- Joins two folding blades to a clockwise drone rotor; pushed down and twisted on by hand. Datum: the rotor bell's top face.
- Lock ring: lid from 3.1 to 4.2, 8.7 mm hole, slot 3.0 × 16.3 mm. Under it, two 4.6 mm bosses at 7.2 mm radius drive the hub. Anticlockwise rings have a 4.0 × 14.1 mm slot and must refuse it.
- Sprung plunger pushing up: 9.5 mm brim at 1.7, 6.4 mm nose up to 4.5. Fitting pushes it down 0.6 mm.
- Shaft: 3.97 mm, up to 10.2.
- Blades: roots 3.4 thick, 3.8 mm radius, on 3 mm rivets 8.3 mm from the axis; rivet tails stand 0.7 mm below the hub. Each root's underside is notched 0.95 deep, 2.5–4.1 mm from the rivet, 110° either side of inward. Swing ±88°.
- Cap above: pocket 0.35 deep, 5.9 mm round with a 7.1 × 1.7 mm slot.
- Loads: 10 N lift, 0.16 N m, 170 N pull a blade.
- 20,000 a year.

The lugs decide the hand. They are 2.6 mm wide and 15.8 mm long: they pass their own 3.0 × 16.3 mm slot but are too long for the other ring's 14.1 mm. At 0.16 N m each pushes its boss with about 13 N.

I mould the hub in glass-filled nylon. The shaft bore is then reamed to 4.0 mm, so that the hub runs true, and the 3.1 mm rivet holes are drilled, so that no weld line lies behind them.

The lower plate is 1.6 mm thick and shares each blade's pull with the cap: 85 N on 3 × 1.6 mm is 18 MPa. Its underside is at 6.1 mm, so the rivet tails still clear the lock ring by 0.6 mm during the push. A 7.3 mm post keeps cap and plate 3.5 mm apart, leaving the 3.4 mm roots free.

Stops 44° wide and 0.9 mm high run in the blades' notches: 110° − 22° gives the 88°. A low spigot and key on top locate the cap.

The part in CadQuery (millimetres):

```python
"""Propeller hub CW. Heights count from the motor's seat; the datum, the rotor bell's top face, is at z = 12.6."""

import math
import cadquery as cq

CAN_TOP = 12.6
SHAFT_D = 4
LOCK_LID = 15.7
NECK_D, HUB_FOOT, HUB_PLATES, BLADE_PIN_R, HUB_END_R = 8.4, 14.3, (18.7, 20.3, 23.8, 25.8), 8.3, 3.8
LUGS = {1: (3.6, 6.8), -1: (2.6, 7.9)}  # width and reach by hand: the one is too wide, the other too long for the wrong lock ring
PROP_SPRING = dict(wire=0.5, outer=5.2, active_coils=2, free_length=6.4, fitted_length=4)
PLUNGER_D = 6.4
PLUNGER_WALL = 0.5
PLUNGER_TOP = CAN_TOP + PROP_SPRING["fitted_length"] + PLUNGER_WALL
BLADE_STOP = 22


def tan(degrees):
    return math.tan(math.radians(degrees))


def polar(r, degrees):
    return r * math.cos(math.radians(degrees)), r * math.sin(math.radians(degrees))


def fold_sector(half, outside, inside, z, high):
    """Part of a ring round the blade's pin, centred on -x: a stop."""
    return (
        cq.Workplane("XY", origin=(BLADE_PIN_R, 0, z))
        .moveTo(*polar(inside, 180 - half))
        .lineTo(*polar(outside, 180 - half))
        .threePointArc((-outside, 0), polar(outside, 180 + half))
        .lineTo(*polar(inside, 180 + half))
        .threePointArc((-inside, 0), polar(inside, 180 - half))
        .close()
        .extrude(high)
    )


HUB_POST_D, HUB_SPIGOT, HUB_KEY, BLADE_PINS, RIVET_HOLE = 7.3, (5.8, 0.3), (7, 1.6), [(BLADE_PIN_R, 0), (-BLADE_PIN_R, 0)], 3.1  # the rivets' holes are drilled, so that no weld line lies behind them

hand = -1
drilled = True

low, top, cap, crown = HUB_PLATES

plate = (
    cq.Workplane("XY", origin=(0, 0, low))
    .rect(2 * (BLADE_PIN_R + HUB_END_R), 2 * HUB_END_R)
    .extrude(top - low)
    .edges("|Z")
    .fillet(HUB_END_R - 0.3)
)

# neck, post and spigot
core = (
    cq.Workplane("XZ")
    .polyline([
        (0, HUB_FOOT),
        (NECK_D / 2 - (low - HUB_FOOT) * tan(0.6), HUB_FOOT),
        (NECK_D / 2, low),
        (HUB_POST_D / 2, low),
        (HUB_POST_D / 2, top),
        (HUB_POST_D / 2 - (cap - top) * tan(1), cap),
        (HUB_SPIGOT[0] / 2, cap),
        (HUB_SPIGOT[0] / 2, cap + HUB_SPIGOT[1]),
        (0, cap + HUB_SPIGOT[1]),
    ])
    .close()
    .revolve(360, (0, 0), (0, 1))
)

key = cq.Workplane("XY", origin=(0, 0, cap)).rect(*HUB_KEY).extrude(HUB_SPIGOT[1])

lugs = (
    cq.Workplane("XY", origin=(0, 0, HUB_FOOT))
    .rect(LUGS[hand][0], 2 * LUGS[hand][1])
    .extrude(LOCK_LID - HUB_FOOT)
    .edges("|Z")
    .fillet(0.5)
)

hub = plate.union(core).union(key).union(lugs)

# blade stops
stop = fold_sector(BLADE_STOP, 3.7, 2.7, top, 0.9)
hub = hub.union(stop).union(stop.rotate((0, 0, 0), (0, 0, 1), 180))

# plunger's room and shaft bore, with a 45 degree lead-in
roof = PLUNGER_TOP + 0.15  # the hub's foot stands on the plunger's brim
bore_r = (SHAFT_D if drilled else SHAFT_D - 0.3) / 2
lead_r = (SHAFT_D + 0.6) / 2
bore = (
    cq.Workplane("XZ")
    .polyline([
        (0, HUB_FOOT - 1),
        (PLUNGER_D / 2 + 0.1, HUB_FOOT - 1),
        (PLUNGER_D / 2 + 0.1, roof),
        (lead_r, roof),
        (bore_r, roof + lead_r - bore_r),
        (bore_r, crown),
        (0, crown),
    ])
    .close()
    .revolve(360, (0, 0), (0, 1))
)
hub = hub.cut(bore)

if drilled:
    rivets = (
        cq.Workplane("XY", origin=(0, 0, low - 1))
        .pushPoints(BLADE_PINS)
        .circle(RIVET_HOLE / 2)
        .extrude(cap - low + 1)
    )
    hub = hub.cut(rivets)

result = hub
```
